Oxygen hoses on a cutting torch and its valves are joined by a loose nut that pulls a hose nose onto a conical seat. From the end face of the seat piece, a right-hand M12 x 1 male thread runs at least 8 mm back. The nose has a 10.8 mm collar whose shoulder lies 3 mm the other way, then a 9 mm neck up to 7 mm, where a 14 mm hose ferrule begins. The joint sees 7 bar at most and a hose pull of about 100 N. Crews undo it with an open spanner, with neighbouring unions only 21 mm away. The machine has four, or 4,000 a year.

Close neighbours call for a small hexagon. I take 14 mm across flats, which leaves 1 mm of brass over the M12 thread at each flat and measures 16.2 mm over the corners.

The nut is 12 mm long. It reaches 7 mm down the male thread, which gives six full pitches behind the thread's chamfer. At the other end a 2 mm wall with a 9.2 mm hole passes the neck and bears on the collar. It ends 2 mm short of the ferrule.

Gas at 7 bar on the 9 mm seat pushes with 45 N. With the hose pull that makes 145 N on 25 mm² of shoulder, or 6 MPa, so tightening is the real load. Inside, 1.8 mm is left plain behind the thread for the tap's lead.

Hexagon bar in free-cutting brass needs only turning, tapping and parting off, and brass does not rust onto the mating thread.

The model, in OpenSCAD:

```openscad
// Union nut.

$fn = 96;

// M12 x 1
thread = 12;
pitch = 1;
neck = 9;
af = 14;
nut = 12;

NOSE_TO = 3;
NUT_WALL = 2;

core = thread - pitch;  // The tap drill.
// The threaded length of a union nut; the tap's lead runs on in the plain bore.
nut_thread = nut - NUT_WALL - (1.5 * pitch + 0.3);

hole = neck + 0.2;
across = af / cos(30);
top = NOSE_TO + NUT_WALL;
low = top - nut;
edge = (across - af) / 2;
eps = 1;

module hexagon(af) {
    circle(d = af / cos(30), $fn = 6);
}

// The bore and the chamfered ends; the flats cut the outside.
module turned() {
    rotate_extrude()
        polygon([
            [thread / 2, low],
            [af / 2, low],
            [across / 2 + eps, low + edge + eps],
            [across / 2 + eps, top - edge - eps],
            [af / 2, top],
            [hole / 2, top],
            [hole / 2, NOSE_TO],
            [core / 2, NOSE_TO],
            [core / 2, low + nut_thread],
            [thread / 2, low + nut_thread]
        ]);
}

intersection() {
    turned();
    translate([0, 0, low - eps])
        linear_extrude(nut + 2 * eps)
            hexagon(af);
}
```
